The cover closes the underside of a small hobby servo, over its motor and control board. Millimetres; z from the servo's underside, x from its middle, lead at the +x end.
- Meets the body at z 5.8, in an airframe opening of 23.5 x 12.5; nothing below z 0.
- The body's lips reach 0.5 into it, along both sides and the motor's end.
- Motor at x -6.05: can 10 across, 8 over flats, down to z 2.6, end boss 3.6 across to z 1.9, solder tags at y ±3.3 to z 1.6.
- Board 12 x 9.6 x 0.8, centred at x 4.3, underside z 4.05, parts on both faces; it must not shift. Its two corners at the lead's end are cut away beyond x 8.35 and y ±2.8, to clear the screw bosses.
- Four fingers of the body reach down to z 5.0 over the board's long edges, at x 2.4 and 7.0.
- Lead of three 1.0 cores side by side, pitch 1.05, leaves at the seam and must resist a tug.
- Four screws 1.2 x 20 from below at ±10.1, ±4.55; heads 2.2 x 0.6, seated at z 0.7.
- 100,000 a year, in a mould without side cores.

The cover is a shallow tray moulded in PC-ABS, with its ribs, holes and notches all along z so that the mould opens straight.

The screw heads sit in 0.7 deep notches, open at the corners. A 0.6 head stays 0.1 inside the underside.

The board rests on four ledges at z 4.05, which leaves 2.85 above the floor for the parts underneath. Two taller ribs stop its inner end with 0.15 play. The body's fingers keep it from lifting, also with 0.15 play. At the motor, the tray follows the can, and a small cross-shaped post stands 0.2 below the end boss, so it backs the motor up without loading it.

The lead needs no clamp of its own. Its notch is 0.8 deep for 1.0 cores, so closing the case squeezes them by a fifth. Rebates 0.7 deep take the body's lips, with 0.05 play at the sides, and make a stepped joint against dust.

The model, in build123d:

```python
"""Bottom cover."""

import math
from build123d import *

CASE_L, CASE_W, CORNER_R = 23.2, 12.2, 1.0
WALL, LOWER_WALL, DRAFT = 1.0, 1.15, 0.6
LOWER_SEAM = 5.8
COVER_DRAFT = 1.0
EDGE_R = 0.2
ROOM_R = 0.3  # radius round the tray's floor
NOTCH, NOTCH_H = 2.8, 0.7  # open corner seats of the screw heads
FIT = 0.05  # play a side between mouldings
DECK_UNDER = 14.6
FLOOR = 1.2
LIP_H, LIP_T, LIP_SIDE, LIP_END = 0.5, 0.55, 16, 5.2  # stepped joint of the bottom cover
RIB_T, RIB_Y, RIB_X = 1.2, 4.05, (2.4, 7.0)  # ribs on the side walls: their size, and where the board's ledges stand
SCREW_X = 10.1
SCREW_Y = 4.55
BOSS_R = 1.6
SCREW_HEAD_D = 2.2
SCREW_CLEAR = 1.3
SCREWS = [(i * SCREW_X, j * SCREW_Y) for i in (-1, 1) for j in (-1, 1)]
MODULE = 0.3
PINION_TEETH = 8
WHEEL_TEETH = 31
CENTRES = MODULE * (PINION_TEETH + WHEEL_TEETH) / 2
OUTPUT_X = 5.65
PIN_X = OUTPUT_X - CENTRES
MOTOR_X = PIN_X - CENTRES
END_PLAY = 0.2
MOTOR_D, MOTOR_FLATS, MOTOR_L = 10, 8, 12
MOTOR_BOSS_D = 3.6
MOTOR_BOSS_H = 0.7
MOTOR_LEAD = 0.08
BOARD_X = 4.3
BOARD_Z = 4.05
BOARD_L = 12
BOARD_T = 0.8
BOARD_GAP = 0.15
CORE_PITCH = 1.05
LEAD_GRIP = 0.8  # the notch's depth: the screws squeeze the lead by a fifth
DOWN = (Align.CENTER, Align.CENTER, Align.MAX)


def level(z):
    return Plane.XY.offset(z)


def inside_plan(wall=LOWER_WALL, boss=BOSS_R):
    """The room between the walls and the four screw bosses."""
    with BuildSketch(mode=Mode.PRIVATE) as plan:
        Rectangle(CASE_L - 2 * wall, CASE_W - 2 * wall)
        with GridLocations(2 * (SCREW_X + boss), 2 * (SCREW_Y + boss), 2, 2):
            RectangleRounded(4 * boss, 4 * boss, boss, mode=Mode.SUBTRACT)
    return plan.sketch


def motor_plan(more=0.0):
    with BuildSketch(mode=Mode.PRIVATE) as plan:
        Circle(MOTOR_D / 2 + more)
        Rectangle(MOTOR_FLATS + 2 * more, 2 * MOTOR_D, mode=Mode.INTERSECT)
    return plan.sketch


def pocket_plan():
    """The motor's pocket; the two screws beside it run in open channels."""
    with BuildSketch(mode=Mode.PRIVATE) as plan:
        with Locations((MOTOR_X, 0)):
            add(motor_plan(MOTOR_LEAD))
        for x, y in SCREWS[:2]:
            with Locations(Location((x, y, 0), math.degrees(math.atan2(-y, MOTOR_X - x))) * Pos(WALL, 0, 0)):
                SlotCenterToCenter(2 * WALL, SCREW_CLEAR + EDGE_R)
    return plan.sketch


def lip_plan(more=0.0):
    """Three strips along the inside of the walls: both sides and the motor's end."""
    with BuildSketch(mode=Mode.PRIVATE) as plan:
        with GridLocations(0, CASE_W - 2 * LOWER_WALL + LIP_T, 1, 2):
            Rectangle(LIP_SIDE + 2 * more, LIP_T + 2 * more)
        with Locations((LOWER_WALL - CASE_L / 2 - LIP_T / 2, 0)):
            Rectangle(LIP_T + 2 * more, LIP_END + 2 * more)
    return plan.sketch


def rib_plan(places):
    """Pairs of ribs that stand in from the side walls."""
    with BuildSketch(mode=Mode.PRIVATE) as plan:
        with Locations(*[(x, j * (RIB_Y + RIB_T / 2)) for x in places for j in (-1, 1)]):
            Rectangle(RIB_T, RIB_T)
    return plan.sketch


def drafted(plan, start, end, end_radius=0):
    """A prism on the plan from height start to end, narrowing by the mould's draft."""
    with BuildPart(mode=Mode.PRIVATE) as prism:
        with BuildSketch(level(start)):
            add(plan)
        extrude(amount=end - start)
        draft(prism.faces().sort_by(Axis.Z)[1:-1], Plane((0, 0, start), z_dir=(0, 0, end - start)), DRAFT)
        if end_radius:
            fillet(prism.edges().group_by(Axis.Z)[-1 if end > start else 0], end_radius)
    return prism.part


with BuildPart() as cover:
    with BuildSketch(level(LOWER_SEAM)):
        RectangleRounded(CASE_L, CASE_W, CORNER_R)
    extrude(amount=-LOWER_SEAM, taper=COVER_DRAFT)
    fillet(cover.edges().group_by(Axis.Z)[0], EDGE_R)
    with BuildSketch():
        with GridLocations(CASE_L, CASE_W, 2, 2):
            RectangleRounded(2 * NOTCH, 2 * NOTCH, SCREW_HEAD_D / 2 + EDGE_R)
    extrude(amount=NOTCH_H, mode=Mode.SUBTRACT)
    # Tray, rebates for the lips and the notch that grips the lead
    add(drafted(inside_plan(), LOWER_SEAM, FLOOR, ROOM_R), mode=Mode.SUBTRACT)
    add(drafted(pocket_plan(), LOWER_SEAM, DECK_UNDER - MOTOR_L - WALL / 2), mode=Mode.SUBTRACT)
    with BuildSketch(level(LOWER_SEAM)):
        add(lip_plan(FIT))
    extrude(amount=-LIP_H - END_PLAY, mode=Mode.SUBTRACT)
    with Locations((CASE_L / 2, 0, LOWER_SEAM)):
        Box(3 * WALL, 3 * CORE_PITCH + 2 * FIT, LEAD_GRIP, align=DOWN, mode=Mode.SUBTRACT)
    # Ledges and end stops for the board, and a post under the motor
    with BuildSketch(level(FLOOR)):
        add(rib_plan(RIB_X))
    extrude(amount=BOARD_Z - FLOOR, taper=DRAFT)
    with BuildSketch(level(FLOOR)):
        add(rib_plan([BOARD_X - BOARD_L / 2 - BOARD_GAP - RIB_T / 2]))
    extrude(amount=BOARD_Z + BOARD_T - FLOOR, taper=DRAFT)
    with BuildSketch(Plane((MOTOR_X, 0, FLOOR))):
        Rectangle(MOTOR_BOSS_D, RIB_T)
        Rectangle(RIB_T, MOTOR_BOSS_D)
    extrude(amount=DECK_UNDER - MOTOR_L - MOTOR_BOSS_H - END_PLAY - FLOOR, taper=DRAFT)
    with Locations(*[(x, y, LOWER_SEAM) for x, y in SCREWS]):
        Hole(SCREW_CLEAR / 2, LOWER_SEAM)

result = cover.part
```
